Sealed box behind a crawler's camera nose, housing electronics and the camera's roll motor. Origin: roll axis on the nose's rear face; x rearward, y across, z up.

Nose: M4 threads at y ±37, z 16 and −22; 3 mm dowel holes at y ±37, z −3. The roll gear, 27.2 mm across, and its shaft reach x = 11.5. Its pinion, 15.2 mm across, sits at y 14.1, z −13.6 on a motor 16 × 43 mm. A slip ring, 12.5 × 18 mm, follows the shaft. Circuit board: 60 × 50 mm. The rear needs one M12 and two M8 sockets and an M8 gas valve.

Room: lift arms 67 mm apart beyond x = 34; platform at z = 27, but its lift stops, from x = 13 and y ±40 outward, at z = 25; beyond x = 15 the deck reaches z = −28.4. Pressure: 0.3 bar inside, 1 bar outside. The gear space shares the gas. Quantity: 200 a year.

Bearing-like positions for gear, motor and slip ring, and gas-tight walls, favour one milled 6061 block at 200 a year.

The body is 64 mm wide, 1.5 mm clear of each arm. It opens downward at z = −23, which leaves 5.4 mm for gasket and lid above the deck. Its flange, 86 × 58 mm, is 14 mm long and so ends ahead of the deck. Its 8 mm corners pass the lift stops by 0.8 mm.

A gear space 12 mm deep is cut in the front, inside an O-ring groove. The 4 mm wall behind it carries motor and slip ring, and a 2 mm hole lets the gas through.

The main room is 92 × 51 mm with 6.5 mm side walls. Four ledges hold the board by its corners, and the space between them clears soldered leads. The roof is 3 mm over a 35 mm span: 1 bar gives about 7 MPa. The 7 mm rear wall takes the socket and valve threads.

The model, in CadQuery:

```python
"""Camera box."""

import math
import cadquery as cq

SIDES = (-1, 1)  # left, right
PITCH = {2: 0.4, 2.5: 0.45, 3: 0.5, 4: 0.7, 5: 0.8, 6: 1, 8: 1.25}  # ISO 261 coarse threads
CLEAR = {2: 2.4, 2.5: 2.9, 3: 3.4, 4: 4.5, 5: 5.5, 6: 6.6}  # ISO 273 clearance holes
TIGHT = 0.02  # interference of press fits
FINE_GROOVE_W = 2.1
FINE_GROOVE_DEPTH = 1.15
BOX_SCREWS, BOX_DOWELS = [(s * 37, z) for s in SIDES for z in (16, -22)], [(s * 37, -3) for s in SIDES]
BOX_L, BOX_W, BOX_Z0, BOX_Z1, BOX_WALL, FLANGE_L, FLANGE_W, FLANGE_Z0 = 115, 64, -23, 26, 6.5, 14, 86, -32
BOX_ROOM_X0, BOX_ROOM_X1, LEDGE_Z, LEDGE_GAP, CEILING_Z = 16, 108, 15, (50, 94), 23
BOX_LID_X0 = 8.5
BOX_FRONT_SCREWS = [(12.6, y) for y in (-27.5, -3, 27.5)]  # the middle one stands aside from the gear room
BOX_LID_SCREWS = [(x, s * 29) for x in (45, 78, 110) for s in SIDES] + [(111.5, 0)] + BOX_FRONT_SCREWS  # all sunk, since the lid folds down close over the deck
CAMERA_BOARD_X = 72
CAMERA_BOARD_HOLES = [(a * 26, b * 21.7) for a in SIDES for b in SIDES]
BOX_SOCKETS, BOX_SOCKET_Z, BOX_VALVE = {"hull": (0, 12), "rear camera": (-18, 8), "lift": (18, 8)}, -7, (0, 14)  # y and thread of each socket; y and z of the valve
FINE_MODULE = 0.8
MOTOR_TEETH = 17
ROLL_TEETH = 32
ROLL_STEP, ROLL_MOTOR_TURN = FINE_MODULE * (ROLL_TEETH + MOTOR_TEETH) / 2, 134
ROLL_MOTOR = (ROLL_STEP * math.sin(math.radians(ROLL_MOTOR_TURN)), ROLL_STEP * math.cos(math.radians(ROLL_MOTOR_TURN)))
GEAR_ROOM, GEAR_ROOM_D, PINION_ROOM_D, GEAR_ROOM_L, BOX_RING_D = (ROLL_MOTOR[0] / 3, ROLL_MOTOR[1] / 3), 30, 16, 12, 47
CAMERA_MOTOR = dict(d=16, gear=18, length=43, shaft=3, reach=10, boss=7, circle=12, screw=2)
SLIP_D = 12.5
GAS_HOLE = 2
BOX_GAS_Y = -10


def ring_of(radius, count, start=0):
    return [(radius * math.cos(a), radius * math.sin(a)) for a in (math.radians(start + 360 * k / count) for k in range(count))]


def sink(x, points, d, depth):
    """Bores along x at places (y, z); a negative depth runs towards -x."""
    return cq.Workplane("YZ", origin=(x, 0, 0)).pushPoints(points).circle(d / 2).extrude(depth)


def tapped(z, points, d, engaged):
    """A blind thread for a screw that enters so far, with the tap's and the drill's overrun."""
    thread = cq.Workplane("XY", origin=(0, 0, z)).pushPoints(points).circle(d / 2).extrude(engaged + 1.5 * PITCH[d])
    drill = cq.Workplane("XY", origin=(0, 0, z)).pushPoints(points).circle((d - PITCH[d]) / 2).extrude(engaged + 3.2 * PITCH[d])
    return thread.union(drill)


def arm_plan(reach, r0, r1):
    """Tangent lines round two bosses, the first at the origin."""
    heading = math.atan2(reach[1], reach[0])
    spread = math.acos((r0 - r1) / math.hypot(*reach))
    near = lambda a: (r0 * math.cos(a), r0 * math.sin(a))
    far = lambda a: (reach[0] + r1 * math.cos(a), reach[1] + r1 * math.sin(a))
    return (
        cq.Workplane("YZ")
        .moveTo(*near(heading + spread))
        .threePointArc(near(heading + math.pi), near(heading - spread))
        .lineTo(*far(heading - spread))
        .threePointArc(far(heading), far(heading + spread))
        .close()
    )


ROLL_MOTOR_SCREWS = [(ROLL_MOTOR[0] + y, ROLL_MOTOR[1] + z) for z, y in ring_of(CAMERA_MOTOR["circle"] / 2, 2, ROLL_MOTOR_TURN + 90)]

room = BOX_W / 2 - BOX_WALL
body = (
    cq.Workplane("XY", origin=(FLANGE_L, 0, BOX_Z0))
    .box(BOX_L - FLANGE_L, BOX_W, BOX_Z1 - BOX_Z0, centered=(False, True, False))
    .edges("|Z and >X")
    .fillet(4)
)
lid_seat = (
    cq.Workplane("XY", origin=(BOX_LID_X0, 0, FLANGE_Z0))
    .box(BOX_L - BOX_LID_X0, BOX_W + 2, BOX_Z0 - FLANGE_Z0, centered=(False, True, False))
    .edges("|Z and <X")
    .fillet(4.2)
)
box = (
    cq.Workplane("YZ", origin=(0, 0, (BOX_Z1 + FLANGE_Z0) / 2))
    .rect(FLANGE_W, BOX_Z1 - FLANGE_Z0)
    .extrude(FLANGE_L)
    .edges("|X")
    .fillet(8)
    .union(body)
    .cut(lid_seat)
)

# The corners are tighter beside motor and sockets. The board rests on four ledges; the room between them clears its soldered leads.
ends = BOX_ROOM_X0, BOX_ROOM_X1
for x0, x1, half, top, corner in ((*ends, room, 0, 4.2), (*ends, room, LEDGE_Z, 5.2), (*ends, room - 8, CEILING_Z, 5.2), (*LEDGE_GAP, room, LEDGE_Z + 3, 5.2)):
    box = box.cut(
        cq.Workplane("XY", origin=(x0, 0, BOX_Z0))
        .box(x1 - x0, 2 * half, top - BOX_Z0, centered=(False, True, False))
        .edges("|Z")
        .fillet(corner)
    )

box = box.cut(tapped(BOX_Z0, BOX_LID_SCREWS, 2.5, 4.4))
box = box.cut(tapped(LEDGE_Z, [(CAMERA_BOARD_X + x, y) for x, y in CAMERA_BOARD_HOLES], 2.5, 4.4))

box = box.cut(arm_plan(ROLL_MOTOR, GEAR_ROOM_D / 2, PINION_ROOM_D / 2).extrude(GEAR_ROOM_L))
box = box.cut(
    cq.Workplane("YZ")
    .center(*GEAR_ROOM)
    .circle(BOX_RING_D / 2 + FINE_GROOVE_W)
    .circle(BOX_RING_D / 2)
    .extrude(FINE_GROOVE_DEPTH)
)

wall = BOX_ROOM_X0 - GEAR_ROOM_L
box = (
    box.cut(sink(GEAR_ROOM_L, [(0, 0)], SLIP_D + 0.1, wall))
    .cut(sink(GEAR_ROOM_L, [(BOX_GAS_Y, 0)], GAS_HOLE, wall))
    .cut(sink(GEAR_ROOM_L, [ROLL_MOTOR], CAMERA_MOTOR["boss"] + 0.1, wall))
    .cut(sink(GEAR_ROOM_L, ROLL_MOTOR_SCREWS, CLEAR[2], wall))
    .cut(sink(0, BOX_SCREWS, CLEAR[4], FLANGE_L))
    .cut(sink(0, BOX_DOWELS, 3 - TIGHT, 7))
)
for y, d in BOX_SOCKETS.values():
    box = box.cut(sink(BOX_L, [(y, BOX_SOCKET_Z)], d, -(BOX_L - BOX_ROOM_X1 + 1)))  # 1 mm pitch
box = box.cut(sink(BOX_L, [BOX_VALVE], 8, -(BOX_L - BOX_ROOM_X1)))  # M8 x 1 for the fill valve

result = box
```
